Each camera pod on an outdoor robot is a tube closed by a flat cap at both ends. Seal those joints to IP55, from -20 to 50 °C. Two pods make four joints, or 800 a year.

From the pod's axis, tube and cap are both octagons 136 mm across, with corners cut 35 mm. The tube's wall is 2.5 mm, with a solid boss 12 mm in diameter round each screw. Four M4 screws at (±45.5, ±45.5) run through steel spacers, 7 mm in diameter and 2.4 mm long, which set the gap. Inside the joint, a window ring of 108 mm diameter must stay free at the front. At the back, a bracket 74 mm wide passes through, with its lower face 39.5 mm below the axis. One part should serve both ends. The caps come off for service and go back on the same seal.

The spacers hold the gap at 2.4 mm, so 3 mm sheet is squeezed by 20 %, however hard the screws are tightened. EPDM stands weather and frost and recovers after the cap has been off.

The outside follows the pod. Along the flats the strip is 5 mm wide, twice the tube's wall, so it still covers the wall if it is laid a little off. At the cut corners it widens to 14 mm and runs round the screws. The 7.3 mm holes pass the spacers, with 3.4 mm of rubber left on either side. On the inner side the tube's boss backs (12 - 7.3) / 2 = 2.35 mm of that, which is squeezed all the same, so water cannot reach the pod along a screw.

The opening is an octagon too, with its corners cut 45 mm. It clears the window ring by 3.3 mm and lets the bracket through, so the same piece fits front and back. Cutting it by laser from sheet needs no die.

The part in build123d (millimetres):

```python
"""Pod gasket."""

from math import sqrt
from build123d import *

POD_AF = 136
POD_CUT = 35
POD_GASKET_T = 3
POD_BOSS = 45.5
STOP_SPACER_D = 7
CUT = Mode.SUBTRACT


def corners(length, width=None):
    return [(x * length / 2, y * (width or length) / 2) for x in (-1, 1) for y in (-1, 1)]


def symmetric(half):
    """An outline from its +x half, given upward."""
    return [*half, *[(-p[0], *p[1:]) for p in reversed(half) if p[0]]]


def octagon(half_x, half_y, cut):
    return symmetric([(half_x - cut, -half_y), (half_x, cut - half_y), (half_x, half_y - cut), (half_x - cut, half_y)])


def level(z):
    return Plane.XY.offset(z)


def outline(points):
    """A polygon; a third number rounds that corner."""
    with BuildSketch() as sketch:
        Polygon(*[p[:2] for p in points], align=None)
        for x, y, radius in (p for p in points if len(p) > 2):
            fillet(sketch.vertices().sort_by_distance((x, y, 0))[0], radius)
    return sketch.sketch


def slab(plane, sketch, height, mode=Mode.ADD):
    extrude(plane * sketch, height, dir=plane.z_dir, mode=mode)


def sunk(plane, points, profile):
    """A hole of this (radius, depth) profile at each point of a face."""
    wire = Wire.make_polygon([(r, 0, -depth) for r, depth in [(0, profile[0][1]), *profile, (0, profile[-1][1])][:len(profile) + 1 + bool(profile[-1][0])]])
    hole = Solid.revolve(Face(wire), 360, Axis.Z)
    add([hole.moved(plane.location * Pos(*p)) for p in points], mode=CUT)


def drilled(plane, points, diameter, depth, blind=False):
    sunk(plane, points, [(diameter / 2, 0), (diameter / 2, depth), *([(0, depth + 0.18 * diameter)] if blind else [])])


def pod_outline(inset=0.0):
    return octagon(POD_AF / 2 - inset, POD_AF / 2 - inset, POD_CUT - inset * (2 - sqrt(2)))


def pod_skin():
    return outline([(*p, 2) for p in pod_outline()])


with BuildPart() as gasket:
    slab(Plane.XY, pod_skin(), POD_GASKET_T)
    slab(Plane.XY, outline([(*p, 3) for p in octagon(POD_AF / 2 - 5, POD_AF / 2 - 5, 45)]), POD_GASKET_T, CUT)
    drilled(level(POD_GASKET_T), corners(2 * POD_BOSS), STOP_SPACER_D + 0.3, POD_GASKET_T)

result = gasket.part
```
